Something has to hold the front bearing in a camera's pan hub. Water pressure pushes the hub back along its spindle with about 150 N at 40 m depth, and that force must reach the bearing's outer ring.

The bearing is a 6804: 32 outside, with an inner ring 23.8 across that stands still while the hub turns. Its face is flush with the hub's. The hub has three M2.5 threads at radius 21, at 0, 95 and 180°. A fixed gear, 35.2 across, starts 1.5 above the face. Three 7 mm feet stand round the bearing at radius 28. The space is sealed and dry. Make 150 a year.

Only 1.5 mm is free under the gear, so a plain flat ring is the answer. At 1 mm thick it leaves 0.5 below the teeth.

The 28 mm hole lets the ring overlap the outer race by 2 mm all round while staying 2.1 clear of the inner race, which doesn't turn with it. Outside it is 48 across, which keeps 0.5 from the feet and leaves about 1.5 of metal beyond the screw holes. The three holes are 2.9, so the ring centres itself loosely; its position doesn't matter as long as the overlap holds.

The screws at 0 and 180° lie in line with the bearing's middle, so those two share the 150 N, about 75 N each. I choose stainless 316 because a sheet this thin has to stay stiff between widely spaced screws, and steel is about three times as stiff as aluminium. Laser cutting and tumbling finish it, with no tool to pay for.

The part in FreeCAD (millimetres):

```python
"""Bearing plate."""

from math import cos, radians, sin

import FreeCAD as App
import Part
from FreeCAD import Vector

RETAINER_CIRCLE = 21
RETAINER_ANGLES = (0, 95, 180)
CLEAR = {1.6: 1.8, 2: 2.4, 2.5: 2.9, 3: 3.4, 4: 4.5, 5: 5.5, 6: 6.6, 8: 9}


def polar(radius, angles):
    return [(radius * cos(radians(a)), radius * sin(radians(a))) for a in angles]


def make_bearing_plate():
    plate = Part.makeCylinder(24, 1)
    holes = [Part.makeCylinder(14, 1)]
    for x, y in polar(RETAINER_CIRCLE, RETAINER_ANGLES):
        holes.append(Part.makeCylinder(CLEAR[2.5] / 2, 1, Vector(x, y, 0)))
    return plate.cut(holes)


result = make_bearing_plate()
Part.show(result)
```
